A rubber vacuum cup is held on a hollow barb, 8 mm across on a 6 mm stem. We need a rigid part around the cup's neck that stops the rubber widening and letting the barb out when a snagged load pulls 29.5 N.

Take the step on the neck as zero and measure upward. The step is flat from 10 to 13 mm across. Above it the neck is 10 mm across up to 4.5, where the adapter's collar begins; its top 0.5 mm is chamfered. Three rounded rubber lugs stand 0.75 mm proud of the neck. They are 1.5 mm high, centred at 2, and must hold the part down.

Operators fit and remove it by hand and hold it up around the 9.8 mm collar meanwhile. It must stay below the collar face in use and weigh at most 3.5 g. Expect oil mist and 0 to 120 °C. Quantity: 100,000 a year.

This is a plain round part with an undercut inside, so it is turned from bar in one cycle. C360 brass cuts with short chips and comes to about 2.5 g. Nickel plating keeps it from tarnishing. A stiff moulded plastic would not strip off a core 20 percent larger than the bore.

The 10 mm bore, held to H10, slides on the neck without a press and clears the 9.8 mm collar. A groove 12 mm across and 2 mm wide leaves the lugs 0.25 mm all round. Its edges are rounded to 0.3 mm so that they do not cut the rubber on the way out.

At 4 mm high the ring stays 0.5 mm below the collar. The wall behind the groove is 1.5 mm. If the barb's 29.5 N over 22 mm² reached the bore as fluid pressure, the hoop stress would be 1.34 × 12 / (2 × 1.5) = 5.4 MPa, which is small for brass.

Both ends are chamfered alike, so it fits either way up.

The model, in CadQuery:

```python
"""Lock ring. Nickel-plated brass; the origin is the middle of the face that sits on the cup."""

import cadquery as cq

RING_D = 15
RING_H = 4
RING_BORE = 10  # clears the 9.8 collar of the ZP series adapter
RING_CHAMFER_W = 1  # leaves each face 13 across, like the neck's step
RING_CHAMFER_H = 0.6
RING_LEAD_IN = 0.3
GROOVE_D = 12
GROOVE_W = 2
GROOVE_EDGE_R = 0.3  # lets the lugs out without cutting them

ring = (
    cq.Workplane("XZ")
    .polyline([
        (RING_BORE / 2, 0),
        (RING_D / 2 - RING_CHAMFER_W, 0),
        (RING_D / 2, RING_CHAMFER_H),
        (RING_D / 2, RING_H - RING_CHAMFER_H),
        (RING_D / 2 - RING_CHAMFER_W, RING_H),
        (RING_BORE / 2, RING_H),
    ])
    .close()
    .revolve(360, (0, 0), (0, 1))
    .edges(cq.selectors.RadiusNthSelector(0))
    .chamfer(RING_LEAD_IN)
)

# Groove for the cup's lugs
groove = (
    cq.Workplane("XY", origin=(0, 0, RING_H / 2))
    .circle(GROOVE_D / 2)
    .extrude(GROOVE_W / 2, both=True)
)
ring = ring.cut(groove)
bore_edges = ring.edges(cq.selectors.RadiusNthSelector(0))
ring = bore_edges.sort(lambda e: e.Center().z)[1:-1].fillet(GROOVE_EDGE_R)

result = ring
```
